- Closes the nose of a pipe crawler, carries its four front axles and keeps the camera in. Make five a year.
- Datum: centre line and back face; "ahead" is toward the nose.
- Axles: fixed 2.98 mm pins, one a side, 22 mm off centre, 3.5 mm ahead. Wheel bearings stop 3.8 mm from the side's middle plane at the left end and 5.5 mm at the right, seen from ahead with that side up. Their inner rings are 4 mm across; the outer rings begin at 5.2 mm, with sunk shields between. The tyres, 20 mm across, begin 6.4 mm from that plane.
- At the 3.8 mm end turns a bevel gear, 12.6 mm across. Its pinion comes from behind, at right angles, with a 2.45 mm journal to be supported up to 1.7 mm ahead.
- Camera: 19 mm square case in the housing's 19.5 mm square pocket, front 4.5 mm behind; 14 mm lens reaching 3.5 mm ahead. A 1.5 mm foam pad takes up its end play.
- Lamps, 3 mm, 12.5 mm left and right; M1.6 screws 12.5 mm above and below; dowels, 2 mm, at (3, 14) and (−3, −14), counted right and up, seen from ahead.
- Knock: 40 N rearward at one axle.

Axle, journal and dowel holes must agree closely, so they belong in one piece, reamed in one jig from the back face. I print it in PA12 powder: the gear reliefs and lens recess cost nothing extra.

The plate is a 22 mm square, 6.5 mm thick, with four lugs 10 mm wide. The knock is worst at a lamp's hole, 9.5 mm inside the axle: 380 N mm on 48 mm³ is 8 MPa, low for this nylon.

A relief of 6.8 mm radius clears each gear and still leaves the lug 7.3 mm wide. Small bosses, 4.15 mm across, stand out to 3.8 and 5.5 mm, so that only the bearings' inner rings touch. The pinion's journal runs in a 2.5 mm seat.

A 19 mm square pilot presses the foam to 1 mm. The lens sits 3 mm behind the front face, in a recess that opens to 18.6 mm.

The model, in CadQuery:

```python
"""Nose plate. The centre line is the y axis and z is up; the nose points to -y, and the back face lies at y = -38.5."""

import math
import cadquery as cq

OFFSET = 22  # centre line to each axle and each pinion's axis
AXLE_D = 3
SLIP = 0.1  # play a side round a lamp or the lens
LEAD_IN = 0.3
SEAT_LEAD_IN = 0.15
POCKET_R = 1  # corners of pockets and pilots
M16_CLEAR = 1.8
BELT_PITCH = 2
BELT_TEETH = 102
PULLEY_TEETH = 18
WHEELBASE = (BELT_TEETH - PULLEY_TEETH) * BELT_PITCH / 2
FRONT = -WHEELBASE / 2
MITRE_FACE = 4.2
DRIVE_IN = 3.8
PLAIN_IN = 5.5
BEARING_INNER_D = 4
JOURNAL_D = 2.5
JOURNAL_BOSS_D = 4.4
JOURNAL_GAP = 0.2
UNIT_W, LUG_W, UNIT_EDGE = 13, 10, 0.8
UNIT_TOP = 30.2
UNIT_FRONT = -38.5
GEAR_ROOM_X, GEAR_ROOM_R, GEAR_ROOM_FILLET = 2.3, 6.8, 2  # relief round the input gear
NOSE_Y, PLATE, LUG_KNEE, LUG_ROOT_R = -45, 22, 25, 1.2
RECESS_D, LENS_D, LENS_Y = 18.6, 14, -42
NOSE_HOLES, NOSE_HOLE_D, NOSE_SCREW_SINK = 12.5, 3.4, 1.1
DOWEL_D = 2
DOWEL_L = 6
DOWEL_X = 3
DOWEL_Z = 14
DOWEL_PLAY = 0.02
CAMERA = 19
CAMERA_FRONT = -34
PAD_SQUEEZED = 1
LAMP_D = 3


def across(y):
    """The cross-section plane at y; it faces the nose."""
    return cq.Workplane("XZ", origin=(0, y, 0))


def turned(corners, x=0, z=0):
    """A solid of revolution about the line along y through (x, z), from (radius, y) corners."""
    return (
        cq.Workplane("XY", origin=(x, 0, z))
        .polyline(corners)
        .close()
        .revolve(360, (0, 0), (0, 1))
    )


def square(side, radius, y0, y1):
    return across(y1).rect(side, side).extrude(y1 - y0).edges("|Y").fillet(radius)


def gear_room():
    """The relief that the drive wheel's input gear runs in."""
    return (
        cq.Workplane("YZ", origin=(-GEAR_ROOM_X, FRONT, OFFSET))
        .circle(GEAR_ROOM_R)
        .extrude(GEAR_ROOM_X - UNIT_W)
        .edges(">X")
        .fillet(GEAR_ROOM_FILLET)
    )


def seat(d, y0, y1, x, z):
    """A reamed hole with a lead-in at y0."""
    r, lip = d / 2, math.copysign(SEAT_LEAD_IN, y1 - y0)
    return turned([(0, y0), (r + SEAT_LEAD_IN, y0), (r, y0 + lip), (r, y1), (0, y1)], x, z)


def axle_boss(body, y, left, right):
    """A boss whose spot-faced ends only the inner rings touch, and the reamed seat through it."""
    r, lip = AXLE_D / 2, SEAT_LEAD_IN
    boss = (
        cq.Workplane("YZ", origin=(-left, y, OFFSET))
        .circle((BEARING_INNER_D + lip) / 2)
        .extrude(left + right)
    )
    bore = (
        cq.Workplane("XY", origin=(0, y, OFFSET))
        .polyline([(-left, 0), (-left, r + lip), (lip - left, r), (right - lip, r), (right, r + lip), (right, 0)])
        .close()
        .revolve(360, (0, 0), (1, 0))
    )
    return body.union(boss).cut(bore)


def nose_lug():
    # The top arc leaves the back face level and ends at the knee
    dy, dz = UNIT_FRONT - NOSE_Y, UNIT_TOP - LUG_KNEE
    r, half = (dy**2 + dz**2) / (2 * dz), math.atan2(dz, dy)
    arc_middle = (UNIT_FRONT - r * math.sin(half), UNIT_TOP - r + r * math.cos(half))
    lug = (
        cq.Workplane("YZ")
        .moveTo(NOSE_Y, LUG_KNEE)
        .lineTo(NOSE_Y, 0)
        .lineTo(UNIT_FRONT, 0)
        .lineTo(UNIT_FRONT, UNIT_TOP)
        .threePointArc(arc_middle, (NOSE_Y, LUG_KNEE))
        .close()
        .extrude(LUG_W / 2, both=True)
        .edges(cq.selectors.NearestToPointSelector((0, NOSE_Y, LUG_KNEE)))
        .fillet(UNIT_EDGE)
        .cut(gear_room())
    )
    # the pinion's outer bearing
    journal_end = FRONT + MITRE_FACE - JOURNAL_GAP
    lug = lug.union(
        cq.Workplane("XZ", origin=(0, journal_end, OFFSET))
        .circle(JOURNAL_BOSS_D / 2)
        .extrude(journal_end - UNIT_FRONT)
    )
    lug = axle_boss(lug, FRONT, DRIVE_IN, PLAIN_IN)
    return lug.cut(seat(JOURNAL_D, journal_end, FRONT, 0, OFFSET))


def make_nose_plate():
    lug = nose_lug()
    thick = UNIT_FRONT - NOSE_Y
    reach = 2 * (PLATE / 2 + 2 * LUG_ROOT_R)
    nose = (
        square(PLATE, UNIT_EDGE, NOSE_Y, UNIT_FRONT)
        .union(across(UNIT_FRONT).rect(LUG_W, reach).extrude(thick))
        .union(across(UNIT_FRONT).rect(reach, LUG_W).extrude(thick))
        .edges("|Y")
        .filter(lambda e: math.isclose(abs(e.Center().x * e.Center().z), LUG_W * PLATE / 4, rel_tol=1e-6))
        .fillet(LUG_ROOT_R)
    )
    for k in range(4):
        nose = nose.union(lug.rotate((0, 0, 0), (0, 1, 0), 90 * k))

    # The square pilot enters the housing and presses the pad on the camera
    nose = nose.union(square(CAMERA, POCKET_R, UNIT_FRONT, CAMERA_FRONT - PAD_SQUEEZED))
    nose = nose.faces(">Y").edges().chamfer(LEAD_IN)

    bore = LENS_D / 2 + SLIP
    nose = nose.cut(
        turned([(0, NOSE_Y), (0, CAMERA_FRONT), (bore, CAMERA_FRONT), (bore, LENS_Y), (RECESS_D / 2, NOSE_Y)])
    )
    nose = (
        nose.copyWorkplane(across(NOSE_Y))
        .pushPoints([(0, NOSE_HOLES), (0, -NOSE_HOLES)])
        .cboreHole(M16_CLEAR, NOSE_HOLE_D, NOSE_SCREW_SINK, thick)
    )
    for side in (1, -1):
        nose = nose.cut(seat(LAMP_D + 2 * SLIP, UNIT_FRONT, NOSE_Y, side * NOSE_HOLES, 0))
        nose = nose.cut(
            seat(DOWEL_D + DOWEL_PLAY, UNIT_FRONT, UNIT_FRONT - DOWEL_L / 2 - 1, side * DOWEL_X, side * DOWEL_Z)
        )
    return nose


result = make_nose_plate()
```
